When a crawler's boom turns to its home position, an inductive switch must see a steady target. The target is a 30 mm aluminium pin that hangs from the turret to 8 mm above the welded aluminium deck and passes by on a 100 mm radius. Design the piece that holds the switch on the deck, looking at the pin from outside that radius. The switch is M12 × 1 and 52 mm long, senses at up to 4 mm, and comes with two thin nuts, 18 mm across flats and 6 mm thick. A cable plug grips the last 8 mm of its tail. The turret turns 108 mm above the deck. Nothing loads the piece but a knock or a tug on the cable, under water. One is needed.

A short length of flat bar welded to the deck is enough: 6061, 20 × 30 mm and 38 mm tall, sawn and drilled.

The hole is plain, 12.5 mm, not tapped. With a nut on each side, the switch slides to its gap and is locked there, and its cable need not twist. The axis is 24 mm up. The whole 12 mm face then looks at the pin, which starts at 8 mm, and the nut's corners stay more than 13 mm above the deck, clear of the weld.

A width of 30 mm gives the nut a full seat. Of the switch's 52 mm, 8 stand out in front and 20 lie in the lug. That leaves 24 behind, for a 6 mm nut and the plug's 8 mm grip. The pin passes across the face, so an overrun cannot strike the switch.

The model, in OpenSCAD:

```openscad
// Switch lug.

$fn = 96;

eps = 0.01;

SWITCH_HOLE = 12.5;
DECK_LUG = [20, 30, 38];
DECK_LUG_AT = 24;

difference() {
    translate([-DECK_LUG[0] / 2, -DECK_LUG[1] / 2, 0])
        cube(DECK_LUG);
    translate([0, 0, DECK_LUG_AT])
        rotate([0, 90, 0])
            cylinder(d = SWITCH_HOLE, h = DECK_LUG[0] + 2 * eps, center = true);
}
```
